This part joins a robot's vertical axis to a rail inside a beam, reaching round the beam's fixed cover.

Datum: u up from the beam's middle, v right from the part's middle, w forward from the guide blocks' tops.

- Two guide blocks: M4 threads at u 11 and 37, v ±22; lower edge u 7. The blocks end at v ±42. Grease nipples on the rail's line (u 24) reach v ±48.
- Rail behind: u 16.5 to 31.5, front face w −11.5.
- Beam opening: u ±44, front face w 9. Cover: u ±37, w 9 to 15.
- Vertical axis bolts on at w 25: M4 at u ±45, v 0 and ±35; 5 mm pins at u ±45, v 24.
- Belt clamp behind, at w 0: M4 screws from the front, u −8, v ±5.
- Sensor flag behind, at w 0: M3 at u −3, v −30 and −42.
- End buffers, 15 mm across, at u 35.5, w −3, are struck at v ±50 with up to 670 N.
- Tilting load 7 N m.
- 200 a year.

The cover decides the section: a plate behind it, and two arms that pass above and below it. I mill this C from 6061, 100 mm long, and anodise it.

The plate is 86 mm high and 8 mm thick, which leaves 1 mm to the beam's opening and to the cover's back. The arms' inner faces stand at u ±38, 1 mm off the cover's edges. From w 10, just clear of the beam's face, they widen to u ±50 and hold the M4 threads and pins at w 25.

The 7 N m across 90 mm of screw spacing loads each row with 78 N, one in pull and one in pressure. The lower row acts 52 mm from the guide blocks: 78 × 52 / (100 × 8² / 6) = 3.8 MPa in the plate.

Screws for blocks and belt clamp sink 4.5 mm into the plate, clear of the cover. Those at u 37 are reached through scallops in the upper arm. At each end a 15 × 7 × 10 mm lug behind the plate meets the buffer, beside the nipple.

CAD program (CadQuery, mm):

```python
"""X carriage. Origin at the brief's datum, but x runs down: u = -x, v = y, w = z."""

import cadquery as cq

PITCH = {4: 0.7}
CLEARANCE = {4: 4.5}
COUNTERBORE = {4: 7.5}
DOWEL_D = 5
DOWEL_SUNK = 6
LEAD_IN = 0.5  # chamfer at the mouth of a seat
BLOCK_HOLES = 13  # EGH15SA
BLOCK_Y = 22
PULLEY_D = 22.2
BELT_X = 35
CLAMP_X = BELT_X - PULLEY_D / 2
CAR_L, STRIKER = 100, (15, 7, 10)  # a lug under each end of the car, beside the grease nipple, strikes the buffer
BUFFER_X = -11.5
FLAG_AT = (19.5, -36)
BEAM_Z = 371
BEAM_H = 100
X_RAIL_Z = 445
X_MIDDLE = X_RAIL_Z - BEAM_Z - BEAM_H / 2  # from the rail's line down to the beam's middle
CARRIAGE_T, CARRIAGE_H, CARRIAGE_HALF, CARRIAGE_GAP, CARRIAGE_NECK = 8, 25, 43, 38, 10

BLOCK_SCREWS = [(x - X_MIDDLE, y) for x in (-BLOCK_HOLES, BLOCK_HOLES) for y in (-BLOCK_Y, BLOCK_Y)]
CLAMP_SCREWS = [(CLAMP_X + 8 - X_MIDDLE, y) for y in (-5, 5)]
FLAG_SCREWS = [(FLAG_AT[0] + 7.5 - X_MIDDLE, FLAG_AT[1] + y) for y in (-6, 6)]
CARRIAGE_SCREWS = [(x, y) for x in (-45, 45) for y in (-35, 0, 35)]
CARRIAGE_DOWELS = [(x, 24) for x in (-45, 45)]

bottom = cq.Workplane("XY")
top = cq.Workplane("XY", origin=(0, 0, CARRIAGE_H))

half = [
    (CARRIAGE_HALF, 0),
    (CARRIAGE_HALF, CARRIAGE_NECK),
    (BEAM_H / 2, CARRIAGE_NECK),
    (BEAM_H / 2, CARRIAGE_H),
    (CARRIAGE_GAP, CARRIAGE_H),
    (CARRIAGE_GAP, CARRIAGE_T),
]
carriage = (
    cq.Workplane("XZ")
    .polyline(half + [(-x, z) for x, z in reversed(half)])
    .close()
    .extrude(CAR_L / 2, both=True)
)

# The lugs under the car
wide, long, high = STRIKER
carriage = (
    carriage.copyWorkplane(bottom)
    .pushPoints([(BUFFER_X - X_MIDDLE, y) for y in (-(CAR_L - long) / 2, (CAR_L - long) / 2)])
    .rect(wide, long)
    .extrude(-high)
)

# Screws of the blocks and the belt clamp
carriage = (
    carriage.copyWorkplane(top)
    .pushPoints(BLOCK_SCREWS + CLAMP_SCREWS)
    .cboreHole(CLEARANCE[4], COUNTERBORE[4], CARRIAGE_H - CARRIAGE_T + 4.5, depth=CARRIAGE_H)
)

# Screws of the sensor's flag
carriage = (
    carriage.copyWorkplane(bottom)
    .pushPoints(FLAG_SCREWS)
    .circle(3 / 2)
    .cutBlind(CARRIAGE_T)
)

# Blind threads; the core hole goes two pitches deeper.
carriage = (
    carriage.copyWorkplane(top)
    .pushPoints(CARRIAGE_SCREWS)
    .cboreHole(4 - PITCH[4], 4, 10.5, depth=10.5 + 2 * PITCH[4])
)

# Dowel seats, with their lead-in
carriage = (
    carriage.copyWorkplane(top)
    .pushPoints(CARRIAGE_DOWELS)
    .cskHole(DOWEL_D, DOWEL_D + 2 * LEAD_IN, 90, depth=DOWEL_SUNK)
)

result = carriage
```
